- Purpose: joins the air hose of a training glove to its table unit; pushed in and pulled out by the patient's one good hand.
- Datum: outer face of the unit's wall, y = 0, positive into the unit.
- The wall has a 4.4 mm hole. Behind it a socket starts at y = 2.5, with an O-ring of 1.5 mm cord in a 6.4 mm seat, centred at y = 3.5. Beyond the ring the socket's bore narrows from 4.46 to 4.3 mm, down to y = 13.
- The hose is silicone, 4 mm bore and 6 mm outside, and gets tugged.
- Air at 110 kPa or 60 kPa of vacuum, up to 5 L/min.
- Someone will lean on the hose end: allow 40 N sideways, 17 mm out from the wall.
- Indoor, 30,000 a year.

The slim nose is the weak place. It has to pass a 4.4 mm hole, and 40 N at 17 mm bends it with 680 N mm. With 4.36 mm outside and a bore of about 1.6 mm the section modulus is 8.0 mm³, so the stress is 85 MPa. That is too much for plain acetal or ABS. A sharp corner between the nose and the flange would at least double the stress, to about 170 MPa, so the nose's root has a 1 mm radius. It is sunk 1 mm into the flange's face, as a half-round groove, so that it clears the hole. The radius raises the stress by about 1.4, to 119 MPa. PA6 with 30 % glass breaks at about 110 MPa when moist, so I chose PA6 with 50 % glass, which bears about 150 MPa when moist.

The nose is 4.2 mm at the O-ring and squeezes it by about a quarter. Air pushes it out with only 1.5 N, so the ring's friction can hold it and no latch is needed. It reaches 9.5 mm in.

An 11 mm flange stops on the wall. Behind it comes a 7 mm waist, then a 13 mm flange for the fingers to pull on. The hose barb is 9 mm long because of the tugs. A slide forms the nose in one piece, so no parting line crosses the seal.

CAD program (CadQuery, mm):

```python
"""Hose plug. Here y = 0 is the root of the hose barb, and the outer face of the unit's wall lies at y = 8; positive is into the unit."""

import cadquery as cq

BARB_D, BARB_NECK, BARB_L, BARB_BORE = 5, 4.5, 6, 2.3  # for 6 x 4 tube, which they stretch by a quarter
HOSE_BARB_L = 9  # where a tube can be tugged
PLUG_FLANGE_D, PLUG_FLANGE_T, PLUG_WAIST_D, PLUG_GRIP_L = 13, 2, 7, 8  # one flange stops on the unit's wall, and the fingers pull behind the other
PLUG_NOSE_D, PLUG_NOSE_L, PLUG_BORE = 4.2, 9.5, 1.6  # the socket's O-ring grips it with about 10 N, against 1.5 N of blow-out
PLUG_ROOT_R = 1  # of the half-round groove round the nose's root, sunk in the stop flange to clear the wall's hole; 119 MPa there, in PA6 with 50 % glass


def turned(profile, groove):
    """A round solid about Y from (radius, y) corners. An arc through the groove's floor leads from the last corner back to the first."""
    return (
        cq.Workplane("XY")
        .polyline(profile)
        .threePointArc(groove, profile[0])
        .close()
        .revolve(360, (0, 0, 0), (0, 1, 0))
    )


def barb(y, way, neck=BARB_NECK, crest=BARB_D, length=BARB_L):
    """Corners of a hose barb from its root at y to its tip."""
    return [(neck / 2, y), (neck / 2, y + way * length / 2), (crest / 2, y + way * length / 2), (neck / 2 - 0.05, y + way * length)]


flange, waist, nose = PLUG_FLANGE_D / 2, PLUG_WAIST_D / 2, PLUG_NOSE_D / 2
end, stop = PLUG_GRIP_L + PLUG_NOSE_L, PLUG_GRIP_L - PLUG_FLANGE_T
grip = [(flange, 0.1), (flange, PLUG_FLANGE_T - 0.5), (waist, PLUG_FLANGE_T + 0.5), (waist, stop - 0.5), (flange - 1, stop + 0.5), (flange - 1, PLUG_GRIP_L)]
seal = [(nose + 0.08, PLUG_GRIP_L), (nose, PLUG_GRIP_L + 2.5), (nose - 0.06, end - 0.8), (nose - 0.4, end)]
bore = [(PLUG_BORE / 2 + 0.08, end), (PLUG_BORE / 2, stop), (PLUG_BORE / 2 + 0.2, stop), (BARB_BORE / 2, -HOSE_BARB_L)]

root = nose + 0.08 + PLUG_ROOT_R  # radius at which the groove is deepest

result = turned([*seal, *bore, *barb(0, -1, length=HOSE_BARB_L)[::-1], *grip, (root + PLUG_ROOT_R, PLUG_GRIP_L)], (root, PLUG_GRIP_L - PLUG_ROOT_R))
```
